One tray a year, for a dry round housing with a 152 mm bore. It hangs from the end cap alone and is drawn out with it, carrying about 0.7 kg of electronics. Datum: the cap's inner face and the bore's axis.

- Cap: two M4 threads at x ±20, 62 mm below the axis. Two blocks on it have outer faces at x ±51.5 and M5 threads 13 mm from the cap, 34 mm below and 30 mm above the axis.
- M4 fixings from below or above: guide rings at 176 and 483 mm, x ±20; a ramp at 497 and 522, x 0; a connector at 616, x ±23; a fan centred at 312, at (22, 22) and (-22, -22).
- Boards on M3 posts: 83 x 63 mm pattern centred at 243; 41 x 54 at 560; a card stack centred at 394, holes at (±40, -43), (-36.2, 42.8), (37.5, 42.8).

A single tray suits laser-cut and folded sheet: most holes come with the blank, and no press tool is needed. 5052-H32 aluminium, 1.5 mm thick, bends without cracking.

It is a channel 106 mm wide with 22 mm sides, its underside 50 mm below the axis. The corners then lie 73 mm from the axis, inside the bore's 76 mm radius, and the floor still takes every board. It ends 626 mm from the cap, just past the connector's screws.

Drawn out, it is a cantilever. Tray and load weigh about 1.1 kg, and the card stack and what lies beyond it bring their centre to about 0.37 m from the cap, so the moment there is 1.1 x 9.81 x 0.37 = 4.0 N m. On a flat tab alone, 12 mm from bend to screws, the far end would droop about 25 mm: 4,000 x 12 / (70,000 x 16.9) = 0.041 rad over 620 mm. So the sides rise to 88 mm gussets at the cap, screwed to the two blocks, while a 60 mm wide tab folded down from the floor takes the M4 screws. The gussets pull on the blocks and the tab pushes on the cap, so the tab isn't bent.

Drilled 4.2 mm holes take pressed-in M3 standoffs, and 5.4 mm holes the fan's pressed-in nuts.

CAD program (CadQuery, mm):

```python
"""Computer tray. y runs from the cap's inner face, and z up from the tray's underside, 50 mm below the bore's axis."""

import cadquery as cq

PIPE_L = 720
CAP_FLANGE, CAP_L = 10, 42
HULL_END = PIPE_L / 2 + CAP_FLANGE
MAGNET_Y = -152
TRAY_T = 1.5
TRAY_W = 106
TRAY_H = 22
TRAY_L = 626
TRAY_BEND = 2
TRAY_START, TRAY_TAB_W, TRAY_TAB_H, TRAY_SCREW = 6, 60, 19, (20, 12)
CHEEK_H, CHEEK_Y = 88, (22, 82)  # the sides rise to gussets at the cap
CHEEK_SCREW_Y = 13
CHEEK_SCREWS_Z = (16, 80)
TRAY_Y = -HULL_END + CAP_L
GUIDE_SCREW_X = 20
REAR_GUIDE_Y = 483
UPPER_GUIDES = (MAGNET_Y - TRAY_Y, REAR_GUIDE_Y)
RUNNER_SCREWS_Y = (497, 522)
FAN_AT = (0, 312)
FAN_EAR = 22
SHELF_SOCKET_Y = 18
DRAWER = (58, 20, 20)
DRAWER_GAP = 2
DRAWER_SCREW_X = 23
DRAWER_Y = -2 * TRAY_Y - SHELF_SOCKET_Y - DRAWER_GAP - DRAWER[1]
SUPPLY_BOARD, SUPPLY_Y = (92, 72), 243
COMPASS_BOARD, COMPASS_Y = (50, 63), 560  # far from the fan, and from the batteries and switch magnets outside this housing
BOARD_HOLE_IN = 4.5
CARDS_Y = 394
CARD_HOLES = ((-40, -43), (40, -43), (-36.2, 42.8), (37.5, 42.8))  # PC/104
CLEARANCE = {3: 3.4, 4: 4.5, 5: 5.5, 6: 6.6, 8: 9}


def corners(x, y):
    return [(a * x, b * y) for b in (1, -1) for a in (1, -1)]


def board_holes(size, y=0.0):
    return [(a, y + b) for a, b in corners(size[0] / 2 - BOARD_HOLE_IN, size[1] / 2 - BOARD_HOLE_IN)]


def floor_holes(points, d):
    return cq.Workplane("XY").pushPoints(points).circle(d / 2).extrude(TRAY_T)


STANDOFF_HOLE, CLINCH_HOLE = 4.2, 5.4
DRAWER_HOLES = [(s * DRAWER_SCREW_X, DRAWER_Y) for s in (1, -1)]
GUIDE_HOLES = [(s * GUIDE_SCREW_X, y) for y in UPPER_GUIDES for s in (1, -1)]
TRAY_RUNNER_HOLES = [(0, y) for y in RUNNER_SCREWS_Y]
UPPER_STANDOFFS = board_holes(COMPASS_BOARD, COMPASS_Y) + board_holes(SUPPLY_BOARD, SUPPLY_Y)
CARD_STANDOFFS = [(x, CARDS_Y + y) for x, y in CARD_HOLES]
UPPER_CLINCHES = [(FAN_AT[0] + s * FAN_EAR, FAN_AT[1] + s * FAN_EAR) for s in (1, -1)]


def make_tab(length):
    """A strip of floor with a tab folded down at y = 0, by which it is screwed to a cap."""
    outline = [(0, -TRAY_TAB_H), (TRAY_T, -TRAY_TAB_H), (TRAY_T, 0), (length, 0), (length, TRAY_T), (0, TRAY_T)]
    tab = cq.Workplane("YZ").polyline(outline).close().extrude(TRAY_TAB_W / 2, both=True)
    for corner, radius in (((0, 0, TRAY_T), TRAY_BEND + TRAY_T), ((0, TRAY_T, 0), TRAY_BEND)):
        tab = tab.edges(cq.selectors.NearestToPointSelector(corner)).fillet(radius)
    return tab


CHEEK = [(TRAY_START, TRAY_H), (CHEEK_Y[1], TRAY_H), (CHEEK_Y[0], CHEEK_H), (TRAY_START, CHEEK_H)]

inside = (
    cq.Workplane("XY", origin=(0, TRAY_START, TRAY_T))
    .box(TRAY_W - 2 * TRAY_T, TRAY_L - TRAY_START, TRAY_H - TRAY_T, centered=(True, False, False))
    .edges("|Y and <Z")
    .fillet(TRAY_BEND)
)
part = (
    cq.Workplane("XY", origin=(0, TRAY_START, 0))
    .box(TRAY_W, TRAY_L - TRAY_START, TRAY_H, centered=(True, False, False))
    .edges("|Y and <Z")
    .fillet(TRAY_BEND + TRAY_T)
    .cut(inside)
)
for x in (-TRAY_W / 2, TRAY_W / 2 - TRAY_T):
    part = part.union(cq.Workplane("YZ", origin=(x, 0, 0)).polyline(CHEEK).close().extrude(TRAY_T))
part = part.union(make_tab(TRAY_START))

tab_holes = (
    cq.Workplane("XZ")
    .pushPoints([(s * TRAY_SCREW[0], -TRAY_SCREW[1]) for s in (1, -1)])
    .circle(CLEARANCE[4] / 2)
    .extrude(-TRAY_T)
)
cheek_holes = (
    cq.Workplane("YZ")
    .pushPoints([(CHEEK_SCREW_Y, z) for z in CHEEK_SCREWS_Z])
    .circle(CLEARANCE[5] / 2)
    .extrude(TRAY_W / 2, both=True)
)

result = (
    part.cut(tab_holes)
    .cut(cheek_holes)
    .cut(floor_holes(TRAY_RUNNER_HOLES + DRAWER_HOLES + GUIDE_HOLES, CLEARANCE[4]))
    .cut(floor_holes(UPPER_STANDOFFS + CARD_STANDOFFS, STANDOFF_HOLE))
    .cut(floor_holes(UPPER_CLINCHES, CLINCH_HOLE))
)
```
